A toy quadcopter's motor drives each rotor through this small gear, at 32,500 rpm with 2.43 mNm and in short peaks with 3.5 mNm. It sits on a knurled 1 mm shaft that stands 5 mm out of the motor's face, and meshes with an acetal gear of 58 teeth at 10.5 mm centres: module 0.3, 20 degrees, profile shift -0.35, teeth thinned by 0.085 mm, face from 2 to 4 mm off the motor. That gear floats 0.15 mm each way. The motor's seat takes up the first 0.9 mm, and a cover closes the space at 5.8 mm. The ratio is 4.83 : 1, and 400,000 are needed a year.

The ratio and the mating gear ask for 12 teeth. At that count a standard tooth is undercut; a shift of +0.35 avoids it and balances the gear's -0.35, so the centres stay at 10.5 mm.

The peak tooth force is 3.5 / 1.8 = 1.9 N. Over a 2 mm face, with a form factor of about 0.3, the root sees 1.9 / (2 x 0.3 x 0.3) = 11 MPa, which nylon takes. Nylon on acetal also runs better than a plastic on itself.

It is moulded 3.5 mm long, so it overlaps the gear's face by at least 0.7 mm at each end, more than the float. Thinning the teeth by 0.015 mm brings the backlash to 0.1 mm.

The bore is 0.98 mm with a lead-in, pressed on the knurl. About 1 mm of wall stays between bore and tooth roots.

CAD program (build123d, mm):

```python
"""Pinion. z = 0 is the end away from the motor, 4.8 mm off its face; the end with the lead-in is pressed to 1.3 mm off it."""

import math
from build123d import *

DRAFT = 1
MODULE = 0.3
PINION_TEETH = 12
SHIFT = 0.35
DEDENDUM = 1.4
PINION_THIN = 0.015
MOTOR_SHAFT = 1
PINION_L = 3.5
KNURL_PRESS = 0.02
LEAD_IN = 0.3


def tan(degrees):
    return math.tan(math.radians(degrees))


def post(x, y, root, tip, d, draft=DRAFT):
    """A boss or a core pin along z: d across at its tip, and wider toward its root."""
    height, base = abs(tip - root), Plane((x, y, root), x_dir=(0.6, 0.8, 0), z_dir=(0, 0, tip - root))
    return Solid.make_cone(d / 2 + height * tan(draft), d / 2, height, base) if draft else Solid.make_cylinder(d / 2, height, base)


def teeth(count, shift, thin):
    """A spur gear's outline, with a tooth on +x."""
    pitch = MODULE * count / 2
    base, root, tip = pitch * math.cos(math.radians(20)), pitch + (shift - DEDENDUM) * MODULE, pitch + (shift + 1) * MODULE
    involute = lambda r: math.tan(a := math.acos(min(base / r, 1))) - a
    half = lambda r: (MODULE * (math.pi / 2 + 2 * shift * tan(20)) - thin) / (2 * pitch) + involute(pitch) - involute(r)
    start = max(base, root)
    with BuildSketch() as sketch:
        with BuildLine():
            for k in range(count):
                at = lambda r, way, k=k: Vector(r, 0).rotate(Axis.Z, math.degrees(2 * math.pi * k / count + way * half(r)))
                for way in (-1, 1):
                    ThreePointArc(at(start, way), at((start + tip) / 2, way), at(tip, way))
                    if start > root:
                        Line(at(root, way), at(start, way))
                Line(at(tip, -1), at(tip, 1))
                Line(at(root, 1), at(root, -1, k + 1))
        make_face()
    return sketch.sketch


# Pressed on the motor's knurled shaft
with BuildPart() as pinion:
    extrude(teeth(PINION_TEETH, SHIFT, PINION_THIN), PINION_L)
    add(post(0, 0, 0, PINION_L, MOTOR_SHAFT - KNURL_PRESS, 0), mode=Mode.SUBTRACT)
    add(post(0, 0, PINION_L, PINION_L - LEAD_IN, MOTOR_SHAFT - KNURL_PRESS, 30), mode=Mode.SUBTRACT)

result = pinion.part
```
